- Inside a hand-held air plug, this part joins five hoses to five sealed ports. 20,000 a year.
- Datum: front face of the plug's nose.
- Ports ahead of it: five bores at 7 mm pitch, with a lead-in over the first 0.8 mm. There they are 5.22 mm wide, narrowing to 5.1 mm at 6.4 mm, where they end. Each is sealed by an O-ring of 3.5 mm bore and 1 mm cord that stays on this part.
- The plug's two shells close round it. Their front lip is 1.2 mm thick and has five 5.2 mm holes. Behind the lip the cavity is 34.8 x 8.3 mm, and stops in the shells can take thrust.
- Hoses from behind: 5.5 mm outside, 3 mm bore, pushed on by hand. They may start up to 15 mm behind the datum.
- 120 kPa and vacuum; about 2.5 N of thrust per port.
- Plugged in and out daily.

One moulding keeps all five ports at the right pitch: a plate of 34 x 6 x 1.8 mm with a spigot and a hose barb at each place. The plate bears on the shells' lip and stops, so thrust never reaches the hoses.

The spigots are 4.8 mm across and end 6 mm past the datum, 0.4 mm short of the bores' floor. An O-ring groove, 3.6 mm across and 1.4 mm wide, leaves about 0.77 mm for the 1 mm cord. A 1 mm flange in front keeps the ring on when the plug is pulled.

Behind, 8 mm barbs with 4 mm beads stretch the 3 mm hose. From the bead they taper to 2.8 mm at their free ends, so the hose slips on for 0.5 mm before it has to stretch. Ends of 3.4 mm would be 0.4 mm wider than the hose's bore, and a hose pushed on by hand would have nothing to start on. At 2.8 mm, 0.6 mm of ABS remains round the bore.

Grooves and beads are undercuts along the spigots, so the mould parts through their axes. Two combs of pins form the bores from both ends and meet under the plate at 1.4 mm. Each pin tapers by 0.6° a side. At the groove about 1 mm of ABS remains round the bore.

The model, in CadQuery:

```python
"""Plug core. Z = 0 is the back face of its plate, 3 mm behind the front of the plug's nose; +Z points into the ports, X runs along their row."""

import math
import cadquery as cq

DRAFT = 1
FINE_DRAFT = 0.6
DIGITS = ("thumb", "index", "middle", "ring", "little")
LEAD_IN = 0.4
BARB_LENGTH, BARB_D, BARB_BEAD, BARB_END, BARB_BORE = 8, 3.6, 4, 2.8, 1.4  # takes the hose, 3 mm bore, which slips over the end
AIR_PITCH = 7
PLUG_GRIP = (46, 15, 27)
PLUG_NOSE = (38, 11.5, 8)
PLUG_PLATE = (34, 6, 1.8)
PLUG_LIP = 1.2
SPIGOT_D = 4.8
SPIGOT_LENGTH = 6
SEAL_SEAT = 3.6
SEAL_GROOVE = 1.4
SEAL_FLANGE = 1


def lean(height, draft=DRAFT):
    return abs(height) * math.tan(math.radians(draft))


def turned(points):
    """A round part along Z, from its (radius, z) profile."""
    return cq.Workplane("XZ").polyline(points).close().revolve(360, (0, 0, 0), (0, 1, 0))


def outline(size, corner, inset=0):
    """A rectangle with round corners."""
    return cq.Sketch().rect(size[0] - 2 * inset, size[1] - 2 * inset).vertices().fillet(corner - inset)


def row(count, pitch):
    return [pitch * (k - (count - 1) / 2) for k in range(count)]


AIR_ROW = [(x, 0) for x in row(len(DIGITS), AIR_PITCH)]
PLUG_FRONT = PLUG_GRIP[2] + PLUG_NOSE[2]
PLUG_SEAT = PLUG_FRONT - PLUG_LIP - PLUG_PLATE[2]
SPIGOT_END = PLUG_FRONT + SPIGOT_LENGTH - PLUG_SEAT
SEAL_AT = SPIGOT_END - SEAL_FLANGE - SEAL_GROOVE / 2

shoulder, flange, end = SEAL_AT - SEAL_GROOVE / 2, SEAL_AT + SEAL_GROOVE / 2, SPIGOT_END

plate = (
    cq.Workplane("XY")
    .placeSketch(
        outline(PLUG_PLATE, 2, lean(PLUG_PLATE[2])),
        outline(PLUG_PLATE, 2).moved(cq.Location((0, 0, PLUG_PLATE[2]))),
    )
    .loft(ruled=True)
)

# hose barb below the plate, spigot with its seal groove above
pin = turned([
    (0, -BARB_LENGTH),
    (BARB_END / 2, -BARB_LENGTH),
    (BARB_BEAD / 2, 3 - BARB_LENGTH),
    (BARB_D / 2, 3.4 - BARB_LENGTH),
    (BARB_BEAD / 2, 0.5),
    (BARB_BEAD / 2, 1),
    (SPIGOT_D / 2 + lean(shoulder - 1, FINE_DRAFT), 1),
    (SPIGOT_D / 2, shoulder),
    (SEAL_SEAT / 2, shoulder),
    (SEAL_SEAT / 2, flange),
    (SPIGOT_D / 2, flange),
    (SPIGOT_D / 2, end - LEAD_IN),
    (SPIGOT_D / 2 - LEAD_IN, end),
    (0, end),
]).val()

# the bore is narrowest at Z = 0 and drafted both ways
bore = turned([
    (0, -BARB_LENGTH),
    (BARB_BORE / 2 + lean(BARB_LENGTH, FINE_DRAFT), -BARB_LENGTH),
    (BARB_BORE / 2, 0),
    (BARB_BORE / 2 + lean(end, FINE_DRAFT), end),
    (0, end),
]).val()

core = plate
for x, y in AIR_ROW:
    core = core.union(cq.Workplane(obj=pin.translate(cq.Vector(x, y, 0))))
for x, y in AIR_ROW:
    core = core.cut(cq.Workplane(obj=bore.translate(cq.Vector(x, y, 0))))

result = core
```
